A spraying robot's arm is a 25 mm square tube, 22 mm inside, which starts 24 mm out from its pivot axis. This part joins the tube to the pivot shaft. The shaft's seat is 13.98 mm across and 21.3 long, with a shoulder 20 mm across at one end and, at the other, an M5 screw with a 20 mm washer. A 5 x 5 x 16 key lies in it, on the side toward the arm.

The tube is bonded on, and an M4 bolt crosses it 46 mm from the axis, square to both arm and shaft. The drive reverses constantly, with peaks of 15 N m, so the joint must have no play, and weight counts. Number needed: 72 a year, for outdoor work.

Reversing torque finds any slack, so the hub is keyed, clamped endways and bonded to the shaft's seat. It is 21.8 mm wide, 0.5 more than the seat, and the screw's washer therefore presses on the hub and not on the shaft's end. The clamp alone wouldn't hold the peaks: a fully tightened M5 pulls with about 7 kN, and friction at the shoulder, 8.5 mm from the axis, then holds 0.15 x 7 kN x 8.5 mm = 9 N m at best, of 15. Beyond that the hub would rock on its key, which may be 0.03 mm narrower than the keyway. High-strength retaining compound, with its activator, therefore fills the 0.02 mm between bore and seat and the key's clearance, and the screw is tightened before it sets. On about 790 mm² of seat, 15 N m puts less than 3 MPa on that bond, which holds several times as much. The hub then comes off only with heat, which also spoils the glue in the tube, so hub and tube are replaced together.

The same 21.8 mm makes a square tongue with 0.1 mm a side for glue in the tube. The tongue ends 66 mm from the axis, so 42 mm of it is bonded, and the M4 bolt backs up the glue.

Round the 14 mm bore the head is 34 mm across, which leaves a 10 mm wall. Should the bond fail, the key presses at 15 N m with 2.1 kN on about 11 x 2 mm: 97 MPa, which 6061-T6 bears. Radii of 10 mm lead the head into the tongue and end before the tube begins. It is milled from plate, then reamed and broached.

The part in build123d (millimetres):

```python
"""Arm hub."""

from build123d import *

ARM_BOLT_AT = 46
ARM_HUB_D, ARM_HUB_W, ARM_HUB_L, ARM_HUB_BORE = 34, 21.8, 66, 14
CLEAR = {3: 3.4, 4: 4.5, 5: 5.5, 6: 6.6, 8: 9, 10: 11}
KEYWAY = {4: (2.5, 1.8), 5: (3, 2.3)}  # DIN 6885: depth in the shaft and in the hub
ARM_KEY = (5, 16)
EDGE = 0.5  # lead-in chamfer
DRILL_POINT = 0.3  # of the diameter, at 118 degrees
Y = Vector(0, 1, 0)


def outline(corners, radius=0, plane=Plane.XY):
    """A polygon with round corners; a corner's third number is a radius of its own."""
    with BuildSketch() as flat:
        with BuildLine():
            Polyline([c[:2] for c in corners], close=True)
        make_face()
        for corner in corners:
            if r := (corner[2] if len(corner) > 2 else radius):
                fillet(flat.vertices().sort_by_distance((*corner[:2], 0))[0], r)
    face = flat.face()
    return plane * (face if face.normal_at().Z > 0 else -face)


def contour(*corners):
    """Half the section of a turned piece, as (radius, z), from corners (diameter, z) or (diameter, z, chamfer)."""
    spots, points = [Vector(c[0] / 2, c[1]) for c in corners], []
    for k, (corner, spot) in enumerate(zip(corners, spots)):
        near = (spots[k - 1], spots[(k + 1) % len(spots)])
        points += [spot + (other - spot).normalized() * corner[2] for other in near] if len(corner) > 2 else [spot]
    return [(p.X, p.Y) for p in points]


def half_section(points):
    return outline(points, plane=Plane.XZ)


def hole(at, along, d, depth, **more):
    """A drilled hole, with "ream" or "countersink" if it has one."""
    return {"at": tuple(at), "along": tuple(along), "d": d, "depth": depth, **more}


def hole_section(h):
    d, depth = h.get("ream", h["d"]), h["depth"]
    mouth = [(h["tap"], 0), (h["tap"], h["tap_depth"]), (d, h["tap_depth"])] if "tap" in h else [(d, 0)]
    if "countersink" in h:
        mouth = [(h["countersink"], 0), (d, (h["countersink"] - d) / 2)]
    return contour((0, 0), *mouth, (d, depth), (0, depth + DRILL_POINT * d))


def bores(holes):
    """What the drills and taps take away."""
    return [Plane(h["at"], z_dir=h["along"]) * Solid.revolve(half_section(hole_section(h)), 360, Axis.Z) for h in holes]


def keyway(bore, key):
    """A hub's keyway: its width, and how far it reaches from the axis."""
    return key[0], bore / 2 + KEYWAY[key[0]][1]


def keyway_section(bore, key, z):
    width, reach = keyway(bore, key)
    return outline([(0, -width / 2), (reach, -width / 2), (reach, width / 2), (0, width / 2)], plane=Plane.XY.offset(z))


ARM_HUB_HOLES = [hole((ARM_BOLT_AT, -ARM_HUB_W / 2, 0), Y, CLEAR[4], ARM_HUB_W + 2)]


def arm_hub_outline():
    with BuildSketch(Plane.XY.offset(-ARM_HUB_W / 2)) as shape:
        Circle(ARM_HUB_D / 2)
        Rectangle(ARM_HUB_L, ARM_HUB_W, align=(Align.MIN, Align.CENTER))
        fillet(shape.vertices().group_by(Axis.X)[-2], 10)
        fillet(shape.vertices().group_by(Axis.X)[-1], 3)
    return shape.sketch


half = ARM_HUB_W / 2
with BuildPart() as hub:
    extrude(arm_hub_outline(), ARM_HUB_W)
    Hole(ARM_HUB_BORE / 2)  # bonded to the shaft's seat with retaining compound
    chamfer(hub.edges().filter_by(GeomType.CIRCLE).filter_by(lambda e: abs(e.radius - ARM_HUB_BORE / 2) < 0.01), EDGE)
    extrude(keyway_section(ARM_HUB_BORE, ARM_KEY, -half), ARM_HUB_W, mode=Mode.SUBTRACT)
    add(bores(ARM_HUB_HOLES), mode=Mode.SUBTRACT)

result = hub.part
```
